A small robot car has two identical horizontal decks, 40,000 a year, that carry its drives below and the pupils' boards (M3 screws, changing patterns) above, must let the wiring be seen, and meet a wall ahead before the tyres do. From the deck's centre, x forward, six M3 pillars stand at (±99, ±50) and (0, ±56.5); 66 mm wheels turn at x ±58.5 with inner faces at y ±54; upright bracket stems, 12 x 3 ±0.15 mm, pass at x ±38, centred on y ±28.5 and ±50.3; fork sensors, 14 mm across the car by 6.5, stand at (±57.5, ±22.5) astride 25 mm discs that dip 1 mm into the lower deck; and eight thin motor leads come up near the middle. The upper deck takes 100 N at its centre, and the whole must fit a 300 x 180 mm tray.

Clear sheet answers the need to see the wiring, and a laser lets the hole pattern change without tooling. I take 3 mm extruded acrylic, whose thickness is held closely.

The outline is 257 x 150 mm with a 100 mm waist, which leaves 4 mm to the tyres' inner faces. The wheel bays run from x 18 to 93.5, so a tyre has 7.5 mm toward the middle and 2 mm toward the bumper. Tabs 36 mm wide reach out to the middle pillars. The bumpers are curved and lie ahead of the tyres out to y 75.

Bracket openings are 12.3 x 3.3 mm, so the thickest stem still enters; the outer ones break through the edge as notches. Crosses with 7 mm arms, 21 mm along the car and 15 across, take disc and fork. Pillar holes are 3.2 mm. The 43 board holes are 3.6 mm, looser for boards that don't quite match. Two windows pass the leads. Pillars and brackets are placed symmetrically, so the same piece also works turned end for end.

The part in CadQuery (millimetres):

```python
"""Deck."""

import math
import cadquery as cq

AXLE_X = 58.5  # half the wheelbase
MOTOR_Y = 30  # inner face of each gearbox
SHEET = 3  # decks and brackets
SHEET_SCATTER = 0.15  # extruded acrylic is ordered to this, each way
M3_CLEAR = 3.2
DECK_L, DECK_W, WAIST_W = 257, 150, 100
TAB_W, BAY_END = 36, 93.5
BUMPER_R, BUMPER_KNEE = 148, 48  # the bumper's middle arc, and the y at which its tighter arcs begin
DECK_CORNER_R = 1
CORNER_PILLAR, TAB_PILLAR = (99, 50), (0, 56.5)
PORT_X, PORT_D = 98.5, 20
SLOT_W = 4.2
LONG_SLOT_X, LONG_SLOT_L = 116, 66
SLANT_SLOT_AT, SLANT_SLOT_L, SLANT_SLOT_ANGLE = (107.5, 50.5), 34, 118
TIE_SLOT_X, TIE_SLOT_Y, TIE_SLOT_PITCH, TIE_SLOT_L = 93.5, 17, 8, 9
TIE_SLOTS_REAR, TIE_SLOTS_FRONT = 4, 3
WINDOW_AT, WINDOW_L = (-18, 15.5), 8.5  # for the motor leads
TAB_SLOT_Y, TAB_SLOT_L = 49, 14
CROSS_AT, CROSS_L, CROSS_W, CROSS_ARM = (57.5, 22.5), 21, 15, 7  # for a disc and its fork sensor
HOLE_D = 3.6
HOLES_FOURFOLD = [(124.5, 7), (116.8, 47), (109.8, 59), (7, 70)]
HOLES_PAIRED = [(-85.5, 5), (-85.5, 43), (-54.5, 43), (-37, 43), (-37, 5), (13, 44), (18.5, 17.5), (84, 45), (89.5, 45), (104, 17.5)]
HOLES_ON_CENTRE = [-57.5, -33, -26, -4, 3, 57.5, 76]
STEM_W = 12
BRACKET_PLAY = SHEET_SCATTER + 0.15  # in the deck's slots, which take the thickest sheet
INNER_T, OUTER_T = 8.6, 10.2  # depths of each gearbox's inner and outer half
MOUNT_X = -20.5
PARTING_Y = MOTOR_Y + INNER_T
BRACKET_X = AXLE_X + MOUNT_X
QUADRANTS = [(1, 1), (1, -1), (-1, -1), (-1, 1)]


def polar(radius, angle):
    return cq.Vector(radius * math.cos(math.radians(angle)), radius * math.sin(math.radians(angle)))


def fourfold(*points):
    return list(dict.fromkeys((sx * x, sy * y) for x, y in points for sx, sy in QUADRANTS))


def paired(*points):
    return [(x, sy * y) for x, y in points for sy in (1, -1)]


PILLARS = fourfold(CORNER_PILLAR, TAB_PILLAR)

knee_angle = math.degrees(math.asin(BUMPER_KNEE / BUMPER_R))
bumper_centre = cq.Vector(DECK_L / 2 - BUMPER_R, 0)
knee = bumper_centre + polar(BUMPER_R, knee_angle)
deck = (
    cq.Workplane("XY")
    .moveTo(DECK_L / 2, 0)
    .threePointArc(bumper_centre + polar(BUMPER_R, knee_angle / 2), knee)
    .tangentArcPoint((BAY_END, DECK_W / 2), relative=False)
    .lineTo(BAY_END, WAIST_W / 2)
    .lineTo(TAB_W / 2, WAIST_W / 2)
    .lineTo(TAB_W / 2, DECK_W / 2)
    .lineTo(0, DECK_W / 2)
    .lineTo(0, 0)
    .close()
    .extrude(SHEET)
    .edges("|Z")
    .filter(lambda e: TAB_W / 2 - 0.1 < e.Center().x < BAY_END + 0.1)
    .fillet(DECK_CORNER_R)
    .mirror("XZ", union=True)
    .mirror("YZ", union=True)
)

# bracket slots and notches
deck = (
    deck.faces(">Z")
    .workplane(origin=(0, 0, 0))
    .pushPoints(fourfold((BRACKET_X, MOTOR_Y - SHEET / 2), (BRACKET_X, PARTING_Y + OUTER_T + SHEET / 2)))
    .rect(STEM_W + BRACKET_PLAY, SHEET + BRACKET_PLAY)
    .cutThruAll()
    .pushPoints(fourfold(CROSS_AT))
    .rect(CROSS_L, CROSS_ARM)
    .cutThruAll()
    .pushPoints(fourfold(CROSS_AT))
    .rect(CROSS_ARM, CROSS_W)
    .cutThruAll()
)

# slots for sensors, leads and ties
deck = deck.pushPoints(fourfold((LONG_SLOT_X, 0))).slot2D(LONG_SLOT_L, SLOT_W, 90).cutThruAll()
for sx, sy in QUADRANTS:
    deck = (
        deck.pushPoints([(sx * SLANT_SLOT_AT[0], sy * SLANT_SLOT_AT[1])])
        .slot2D(SLANT_SLOT_L, SLOT_W, sx * sy * SLANT_SLOT_ANGLE)
        .cutThruAll()
    )
for x, count in ((-TIE_SLOT_X, TIE_SLOTS_REAR), (TIE_SLOT_X, TIE_SLOTS_FRONT)):
    deck = (
        deck.pushPoints(paired(*[(x, TIE_SLOT_Y + k * TIE_SLOT_PITCH) for k in range(count)]))
        .rect(TIE_SLOT_L, SLOT_W)
        .cutThruAll()
    )
deck = (
    deck.pushPoints(paired(WINDOW_AT))
    .rect(WINDOW_L, SLOT_W)
    .cutThruAll()
    .pushPoints(paired((0, TAB_SLOT_Y)))
    .rect(TAB_SLOT_L, SLOT_W)
    .cutThruAll()
)

deck = (
    deck.pushPoints(fourfold((PORT_X, 0)))
    .hole(PORT_D)
    .pushPoints(PILLARS)
    .hole(M3_CLEAR)
    .pushPoints(fourfold(*HOLES_FOURFOLD) + paired(*HOLES_PAIRED) + [(x, 0) for x in HOLES_ON_CENTRE])
    .hole(HOLE_D)
)

result = deck
```
